A conveyor stand rests on two of these floor beams. A steel post of 75 x 25 mm is welded upright on the middle of the top, with its broad side along the beam, and brings down up to 1,100 N. A 30 x 30 mm cross tube is welded to the middle of one side. Two levelling feet with M10 studs carry the beam from below, 250 mm each way from its middle; their studs rise up to 45.5 mm above its underside. The air is dusty, and nothing may collect inside. Volume is 160 a year.

The beam sits on feet 500 mm apart with its load in the middle: 1,100 x 500 / 4 = 138 N m. S235 tube of 50 x 30 x 2 mm, standing upright, has a section modulus of about 3,900 mm³, so the stress is 35 MPa. The 50 mm height also leaves 2.5 mm above the studs at their deepest, and the 30 mm width lets the 25 mm post be welded along both sides.

It is sawn to 552 mm and drilled in a jig. Two 13 mm holes in the underside take blind M10 rivet nuts, since a 2 mm wall is too thin for an M10 thread. The ends lie 26 mm beyond the holes, which leaves room for push-in plugs with 12 mm ribs beside the nuts. The plugs keep dirt out. Powder coating follows welding.

The part in build123d (millimetres):

```python
"""Foot tube."""

from build123d import *

TUBE_W, TUBE_H, TUBE_WALL, TUBE_R = 30, 50, 2, 3
RIVET_NUT_HOLE = 13
FOOT_TUBE_L = 552
FOOT_Y = 250
CUT = Mode.SUBTRACT
X, Y, Z = Vector(1, 0, 0), Vector(0, 1, 0), Vector(0, 0, 1)


def facing(point, way, across=None):
    """A plane at the point, with its z along the way."""
    return Plane(origin=point, z_dir=way, x_dir=across or (Y if abs(Vector(way).X) > 0.5 else X))


def tube_section(width, height, wall, radius, plane=Plane.XY):
    with BuildSketch(plane) as sketch:
        RectangleRounded(width, height, radius)
        RectangleRounded(width - 2 * wall, height - 2 * wall, radius - wall, mode=CUT)
    return sketch.sketch


with BuildPart() as part:
    extrude(tube_section(TUBE_W, TUBE_H, TUBE_WALL, TUBE_R, Plane.XZ), FOOT_TUBE_L / 2, both=True)
    with Locations(*[facing((0, s * FOOT_Y, -TUBE_H / 2), -Z) for s in (-1, 1)]):
        Hole(RIVET_NUT_HOLE / 2, TUBE_WALL)

result = part.part
```
